A pool robot's roller half needs a scrubbing sleeve that loosens film from tile and liner without scratching. Measure from the roller's middle. The space runs from there to a foam sleeve at 119 mm; the other half, which may turn the opposite way, has its own sleeve beyond the middle.

It goes on a 60 mm plastic barrel with six equally spaced ribs. They are 1.8 mm high, 1.6 mm wide at the crest and about 4.5 mm at the foot. Drive torque can reach 2.3 N m at 50 rpm, both ways. The foam next to it is 90 mm across, and both should touch the floor together. It must slide on by hand and be renewable. Expect chlorine and sun. We need 40,000 a year.

Soft TPE bends over joints, doesn't scratch, and stretches over the barrel, so the sleeve needs no glue. Its bore is 58.5 mm, about 2.5% under the barrel, with six grooves for the ribs. The ribs carry the torque, and the stretch keeps the sleeve from creeping.

The body is 67 mm across, which leaves a wall of 4.25 mm between the grooves. Fins rise 11.5 mm from it to 90 mm, level with the foam. They taper from about 2.4 mm to 1.6 mm, so they leave the mould easily.

A full fin is 37 mm long with a 3 mm gap to the next. Eight rows alternate with eight more that are shifted by half a fin, so one row sweeps the gaps of the other. The sleeve starts 0.5 mm from the middle, clear of its neighbour.

The part in CadQuery (millimetres):

```python
"""Brush."""

import math
import cadquery as cq

ROLLER_D = 90
BRUSH_END = 119
BRUSH_ROOT_D = 67
FIN_ROWS, FIN_LENGTH, FIN_GAP, FIN_T = 16, 37, 3, 2
CORE_D = 60
CORE_RIBS = 6
CORE_RIB_H = 1.8


def ribbed(d, length):
    """A core of diameter d, with the ribs that key foam and brush."""
    rib = (
        cq.Workplane("XY")
        .polyline([(0, -0.8), (0, 0.8), (-3, 3.2), (-3, -3.2)])
        .close()
        .extrude(length)
        .val()
    )
    ribs = (
        cq.Workplane("XY")
        .polarArray(d / 2 + CORE_RIB_H, 0, 360, CORE_RIBS)
        .eachpoint(lambda loc: rib.moved(loc), True)
    )
    return cq.Workplane("XY").circle(d / 2).extrude(length).union(ribs)


BRUSH_BORE = CORE_D - 1.5
end = BRUSH_END

root, tip, step, start = BRUSH_ROOT_D / 2, ROLLER_D / 2, FIN_LENGTH + FIN_GAP, 0.5
fins = (
    cq.Workplane("XY", origin=(0, 0, start))
    .circle(root)
    .extrude(end - start)
    .cut(ribbed(BRUSH_BORE, end))
)
for offset in (0, 1):
    for k in range(-offset, math.ceil(end / step)):
        foot = (k + offset / 2) * step + FIN_GAP / 2
        bottom, top = max(foot, start), min(foot + FIN_LENGTH, end)
        fin = (
            cq.Workplane("XY")
            .polyline([
                (root - 0.5, -FIN_T / 2 - 0.2),
                (tip, -FIN_T / 2 + 0.2),
                (tip, FIN_T / 2 - 0.2),
                (root - 0.5, FIN_T / 2 + 0.2),
            ])
            .close()
            .extrude(top - bottom)
            .val()
        )
        row = (
            cq.Workplane("XY", origin=(0, 0, bottom))
            .polarArray(0, offset * 360 / FIN_ROWS, 360, FIN_ROWS // 2)
            .eachpoint(lambda loc: fin.moved(loc), True)
        )
        fins = fins.union(row)

result = fins
```
